Body of an air-driven, robot-carried three-jaw gripper, 600 a year; mass counts. Heights are from the bottom joint.
- Jaws at 90°, 210°, 330° slide 16 mm outward: 26.5 mm wide, bottom at 63, three 5.5 mm ribs a side with 12° flanks at 68, 76, 84. Finger tips at 153 carry 3.2 kN each.
- Piston: 125 mm, 19 high, 23 stroke. 30 mm rod with 34 × 10 mm bush and 36 × 3.6 mm seal; its three-armed head sweeps 62 to 99 within radius 40.
- Six 36.5 mm springs on radius 39, from 17°, tops at 58.5.
- Bottom cover: nine M6 screws, two 6 mm pins (15°, 165°), radius 75; air holes at (±15, −72).
- At 30°, 150°, 270°: M8 bolts on radius 73, 14 mm pusher sockets on 50, M3 cover screws on 25.
- Two G1/8 hoses, 6.5 bar; 4 mm switches, 30 mm long, at 47°.

The robot carries this piece, so it is 7075-T6 aluminium, turned and milled from bar, since 600 a year won't pay for a die. Hard anodising gives the bore and the jaw guides a surface to slide on.

The 125 mm bore leaves at least 5 mm to the 9 mm bolt holes. Bore and bush seat are cut in one chucking, so the rod runs true to the piston. The bore is 42 mm deep: 19 mm of piston and 23 mm of stroke. A ramp at its mouth lets the piston's ring pass, and an undercut at the roof lets the hone run out.

The spring pockets stop at 58.5, with 2.5 mm of metal below the wedge's space. That space is level with a channel under each jaw, which drains it.

The closing port leads into a spring pocket, so a raised piston can't shut it off. The switch grooves end in a deeper pocket, long enough to insert a 30 mm switch from the side.

The part in FreeCAD (millimetres):

```python
"""Housing."""

import FreeCAD as App
import Part
from FreeCAD import Vector
from math import cos, radians, sin, tan

JAWS = (90, 210, 330)  # directions of the jaws
SIDES = (30, 150, 270)  # directions of the flats between them
EDGE = 0.5  # chamfer of rims and mouths
GAP = 0.3  # widening of the bush seat's mouth, on the radius
RUN_OUT = 4  # drilled beyond a blind thread
POINT_SLOPE = tan(radians(20))  # of a 140 degree drill
BORE_D = 125
LEAD_IN, LEAD_DROP = 2.5, 0.8  # ramp that an O-ring passes
BODY_D = 190
HOUSING_H = 100
FLAT_R, WALL_R, LEDGE_DEPTH, BEVEL = 83, 73.5, 25, 5
BARREL_D, BARREL_H, BORE_H = 165, 43, 42  # round lower part and its cylinder
UNDERCUT_D, UNDERCUT_W = 126, 2.65  # run-out for the hone
MOUNT_R, MOUNT_D, MOUNT_HEAD_D = 73, 9, 15  # for ISO 4762 M8 x 110 bolts
STAR_R, STAR_D, STAR_CHAMFER, STAR_SEAT_D, STAR_SEAT_H = 50, 14, 1, 21, 3  # sockets
STAR_DEPTH = 32
SLOT_W = 26.5
SLOT_DEPTH, RELIEF_DEPTH = 37, 2
RELIEF_W = 12  # grease and chip channel in the slot's floor
WELL_D, WELL_ARM_W, WELL_ARM_R = 40, 21, 50  # room for the wedge
WELL_DEPTH = SLOT_DEPTH + RELIEF_DEPTH  # level with the three channels, which drain it
ROD_HOLE_D, ROD_GROOVE_D, ROD_GROOVE_W, ROD_LAND = 32, 36, 4, 3  # the rod touches only its bush and its seal
SWITCH_ANGLE, SWITCH_W = 47, 10.5  # channel
SWITCH_FLOOR_R, SWITCH_H = 72, 49  # its lower part
ENTRY_R, ENTRY_L = 68, 28  # its upper part, where switches to 30 long go in while the gripper stays mounted
C_SLOT_D, C_SLOT_R, C_SLOT_PITCH = 4.2, 70.5, 5.4  # for 4 mm C-slot cylinder switches
PORT_D = 9.728
PORT_THREAD = 10
PORT_X, PORT_Z, AIR_D, AIR_Y = 15, 53, 5, -72  # side ports and the passages down from them
FLOOR_Z = HOUSING_H - SLOT_DEPTH
LEDGE_Z = HOUSING_H - LEDGE_DEPTH
WELL_Z = HOUSING_H - WELL_DEPTH
ROD_SEAL_Z = WELL_Z - ROD_LAND
RIBS, RIB_PITCH, RIB_Z = 3, 8, 5  # lowest rib above the slot's floor
RIB_ROOT, RIB_H, FLANK = 5.5, 5.5, 12
RIB_LEVELS = [RIB_Z + n * RIB_PITCH for n in range(RIBS)]
JAW_H = 40
POCKET_D, POCKET_R, POCKET_END = 37.5, 39, 2.5  # pockets in piston and roof, and the metal behind them
POCKET_ROOF_Z = WELL_Z - POCKET_END
SCREW_R = 75
SCREW_M = 6
SCREW_THREAD = 14
PIN_ANGLES = (15, 165)
PIN_D = 6
PIN_DEPTH = 10
PIN_TIGHT = 0.02
COVER_SCREW_R = 25
COVER_M = 3
COVER_THREAD = 7
BUSH_D = 34
BUSH_L = 10
BUSH_LEAD = 20
TAP_DRILL = {3: 2.5, 5: 4.2, 6: 5, 10: 8.5, 12: 10.2, PORT_D: 8.8}


def around(radius, angles, offsets=(0,)):
    """Points at a radius in each direction, set off sideways."""
    return [(radius * cos(a) - t * sin(a), radius * sin(a) + t * cos(a)) for a in map(radians, angles) for t in offsets]


MOUNT_HOLES = around(MOUNT_R, SIDES)
STAR_HOLES = around(STAR_R, SIDES)
COVER_SCREWS = around(COVER_SCREW_R, SIDES)
POCKETS = around(POCKET_R, [SWITCH_ANGLE + a for a in JAWS + SIDES])
BASE_SCREWS = around(SCREW_R, [a for a in range(0, 360, 30) if a not in SIDES])
PINS = around(SCREW_R, PIN_ANGLES)
C_SLOTS = around(C_SLOT_R, [SWITCH_ANGLE], (-C_SLOT_PITCH / 2, C_SLOT_PITCH / 2))
OPEN_AIR, CLOSE_AIR = AIR_HOLES = [(PORT_X, AIR_Y), (-PORT_X, AIR_Y)]


def facing(angle, tool):
    """Turn a tool that points along x to another direction."""
    return tool.rotated(Vector(0, 0, 0), Vector(0, 0, 1), angle)


def polygon(points):
    """Flat face within a closed outline."""
    return Part.Face(Part.makePolygon(points + points[:1]))


def turned(points):
    """Solid of revolution about z from half of its section."""
    section = polygon([Vector(x, 0, z) for x, z in points])
    return section.revolve(Vector(0, 0, 0), Vector(0, 0, 1), 360)


def slot(length, width, height):
    """Upright solid with round ends, centred on z and long in x."""
    r = width / 2
    x = length / 2 - r
    edges = [
        Part.LineSegment(Vector(-x, -r, 0), Vector(x, -r, 0)),
        Part.Arc(Vector(x, -r, 0), Vector(x + r, 0, 0), Vector(x, r, 0)),
        Part.LineSegment(Vector(x, r, 0), Vector(-x, r, 0)),
        Part.Arc(Vector(-x, r, 0), Vector(-x - r, 0, 0), Vector(-x, -r, 0)),
    ]
    return Part.Face(Part.Wire([e.toShape() for e in edges])).extrude(Vector(0, 0, height))


def at_each(points, z, tool):
    """Copies of a tool at points of a height."""
    return [tool.translated(Vector(x, y, z)) for x, y in points]


def tapped_hole(m, depth, edge=EDGE):
    """What a blind thread takes away: chamfer, thread, run-out and the drill's point."""
    core, end = TAP_DRILL[m] / 2, depth + RUN_OUT
    return turned([(0, 0), (0, -end - core * POINT_SLOPE), (core, -end), (core, -depth - RUN_OUT / 2), (m / 2, -depth),
                   (m / 2, -edge), (m / 2 + edge, 0)])


def guide_section():
    """Section of a slot with three trapezoid grooves a side, and the channel in its floor."""
    wall, slope = SLOT_W / 2, RIB_H * tan(radians(FLANK))
    half = [(RELIEF_W / 2, -RELIEF_DEPTH), (RELIEF_W / 2, 0), (wall, 0)]
    for z in RIB_LEVELS:
        half += [(wall, z - RIB_ROOT / 2), (wall + RIB_H, z - RIB_ROOT / 2 + slope),
                 (wall + RIB_H, z + RIB_ROOT / 2 - slope), (wall, z + RIB_ROOT / 2)]
    half.append((wall, JAW_H))
    return half + [(-x, z) for x, z in reversed(half)]


housing = turned([
    (0, 0), (BARREL_D / 2 - EDGE, 0), (BARREL_D / 2, EDGE), (BARREL_D / 2, BARREL_H),
    (BODY_D / 2 - EDGE, BARREL_H), (BODY_D / 2, BARREL_H + EDGE),
    (BODY_D / 2, HOUSING_H - EDGE), (BODY_D / 2 - EDGE, HOUSING_H), (0, HOUSING_H),
])

# cylinder, seats of the rod's bush and seal, and spring pockets
bore = turned([
    (0, 0), (BORE_D / 2 + LEAD_DROP, 0), (BORE_D / 2, LEAD_IN),
    (BORE_D / 2, BORE_H - UNDERCUT_W), (UNDERCUT_D / 2, BORE_H - UNDERCUT_W), (UNDERCUT_D / 2, BORE_H),
    (BUSH_D / 2 + GAP, BORE_H), (BUSH_D / 2, BORE_H + GAP / tan(radians(BUSH_LEAD))),
    (BUSH_D / 2, BORE_H + BUSH_L + EDGE), (ROD_HOLE_D / 2, BORE_H + BUSH_L + EDGE),
    (ROD_HOLE_D / 2, ROD_SEAL_Z - ROD_GROOVE_W), (ROD_GROOVE_D / 2, ROD_SEAL_Z - ROD_GROOVE_W),
    (ROD_GROOVE_D / 2, ROD_SEAL_Z), (ROD_HOLE_D / 2, ROD_SEAL_Z),
    (ROD_HOLE_D / 2, WELL_Z), (WELL_D / 2, WELL_Z), (WELL_D / 2, HOUSING_H), (0, HOUSING_H),
])
pocket_h = POCKET_ROOF_Z - BORE_H
pocket = turned([(0, 0), (POCKET_D / 2 + EDGE, 0), (POCKET_D / 2, EDGE), (POCKET_D / 2, pocket_h), (0, pocket_h)])
housing = housing.cut(bore).cut(at_each(POCKETS, BORE_H, pocket))

# flats, each with its ledge and bevel
flat_section = [(FLAT_R, 0), (BODY_D, 0), (BODY_D, HOUSING_H), (WALL_R - BEVEL, HOUSING_H),
                (WALL_R, HOUSING_H - BEVEL), (WALL_R, LEDGE_Z), (FLAT_R - EDGE, LEDGE_Z), (FLAT_R, LEDGE_Z - EDGE)]
flat = polygon([Vector(x, -BODY_D / 2, z) for x, z in flat_section]).extrude(Vector(0, BODY_D, 0))
for a in SIDES:
    housing = housing.cut(facing(a, flat))

# jaw guides and the wells for the wedge's arms
guide = polygon([Vector(0, y, FLOOR_Z + z) for y, z in guide_section()]).extrude(Vector(BODY_D, 0, 0))
well = slot(WELL_ARM_R, WELL_ARM_W, WELL_DEPTH).translated(Vector(WELL_ARM_R / 2, 0, WELL_Z))
for a in JAWS:
    housing = housing.cut(facing(a, guide)).cut(facing(a, well))

# holes in the top and in the joint face
housing = (
    housing.cut(at_each(MOUNT_HOLES, 0, Part.makeCylinder(MOUNT_D / 2, HOUSING_H)))
    .cut(at_each(MOUNT_HOLES, LEDGE_Z, Part.makeCylinder(MOUNT_HEAD_D / 2, LEDGE_DEPTH)))
)
socket = turned([
    (0, 0), (STAR_SEAT_D / 2 + EDGE, 0), (STAR_SEAT_D / 2, -EDGE), (STAR_SEAT_D / 2, -STAR_SEAT_H),
    (STAR_D / 2 + STAR_CHAMFER, -STAR_SEAT_H), (STAR_D / 2, -STAR_SEAT_H - STAR_CHAMFER),
    (STAR_D / 2, -STAR_DEPTH), (0, -STAR_DEPTH),
])
base_thread = tapped_hole(SCREW_M, SCREW_THREAD).rotated(Vector(0, 0, 0), Vector(1, 0, 0), 180)
housing = (
    housing.cut(at_each(STAR_HOLES, HOUSING_H, socket))
    .cut(at_each(COVER_SCREWS, HOUSING_H, tapped_hole(COVER_M, COVER_THREAD)))
    .cut(at_each(BASE_SCREWS, 0, base_thread))
    .cut(at_each(PINS, 0, Part.makeCylinder((PIN_D - PIN_TIGHT) / 2, PIN_DEPTH)))
)

# air: both side ports lead down to the base, and the closing port into a spring pocket
port = tapped_hole(PORT_D, PORT_THREAD).rotated(Vector(0, 0, 0), Vector(1, 0, 0), 90)
housing = (
    housing.cut(at_each(AIR_HOLES, 0, Part.makeCylinder(AIR_D / 2, PORT_Z)))
    .cut(at_each([(x, -FLAT_R) for x, _ in AIR_HOLES], PORT_Z, port))
    .cut(Part.makeCylinder(AIR_D / 2, FLAT_R - POCKET_R, Vector(CLOSE_AIR[0], -FLAT_R, PORT_Z), Vector(0, 1, 0)))
)

# switch channel with two C-slots, which run out into its deeper upper part
channel = Part.makeBox(BODY_D / 2, SWITCH_W, SWITCH_H, Vector(SWITCH_FLOOR_R, -SWITCH_W / 2, 0))
entry = (
    slot(ENTRY_L + SWITCH_W, SWITCH_W, BODY_D / 2)
    .rotated(Vector(0, 0, 0), Vector(0, 1, 0), 90)
    .translated(Vector(ENTRY_R, 0, SWITCH_H + ENTRY_L / 2))
)
housing = (
    housing.cut(facing(SWITCH_ANGLE, channel))
    .cut(facing(SWITCH_ANGLE, entry))
    .cut(at_each(C_SLOTS, 0, Part.makeCylinder(C_SLOT_D / 2, SWITCH_H)))
)

result = housing.removeSplitter()
Part.show(result)
```
